In a robot joint, eight M4 screws of class 12.9 pull a gear cup against an output hub. The same screws should also clamp the inner ring of the joint's bearing, and that is what your part is for.

Seen from the hub's end face: the hub is 30 mm across, and the bearing's inner ring round it reaches out to 40.5 mm and stands 0.03 mm proud of the hub. The fixed outer ring begins at 42.5 mm. The cup's boss is 30 mm across, and 2 mm is reserved between ring and boss. A 13.97 mm spigot on the hub passes through to centre the cup. The screws are on a 22 mm circle and pull with about 6.5 kN each.

All torque, 60 N m at peak, crosses your part. It sits beside the greased gear. Yearly need: 120, two per robot.

The cup's boss is no wider than the hub, so by itself it would miss the bearing ring. A flat washer 35 mm across laps 2.5 mm onto the ring and stays well clear of the fixed outer one.

It is laser-cut from 2 mm mild steel and tumbled. The screws' 52 kN on about 412 mm² under the boss makes 126 MPa, about half the steel's yield.

Torque crosses by friction: 52 kN × 0.15 × 11 mm = 86 N m against 60 N m. That holds only on dry faces, so the washer goes in degreased.

The 14.6 mm bore clears the spigot, which must centre the cup and not the washer. The eight 4.5 mm holes are plain clearance.

CAD program (CadQuery, mm):

```python
"""Medium cup washer. z = 0 is the joint's output face; the hub's end face, on which the washer lies, is at z = 21.5, and the cup is on its +z side."""

import cadquery as cq

CLEAR = {2.5: 2.9, 3: 3.4, 4: 4.5, 5: 5.5, 6: 6.6, 8: 9}
FLANGE_T = 8
RUN_GAP = 0.5
RING_T = 3
WASHER_T = 2
MOUTH = FLANGE_T + RUN_GAP + RING_T

roller = (30, 55, 10, 41.5)  # bore, outside, width, rollers' circle
boss = (30, 22, 8, 4, 12, 14)  # outside, bolt circle, screws, their thread and length, pilot

roller_end = MOUTH + roller[2]
seal_land = roller[0] + 5

result = (
    cq.Workplane("XY", origin=(0, 0, roller_end))
    .circle(seal_land / 2)
    .circle((boss[5] + 0.6) / 2)
    .polarArray(boss[1] / 2, 0, 360, boss[2])
    .circle(CLEAR[boss[3]] / 2)
    .extrude(WASHER_T)
)
```
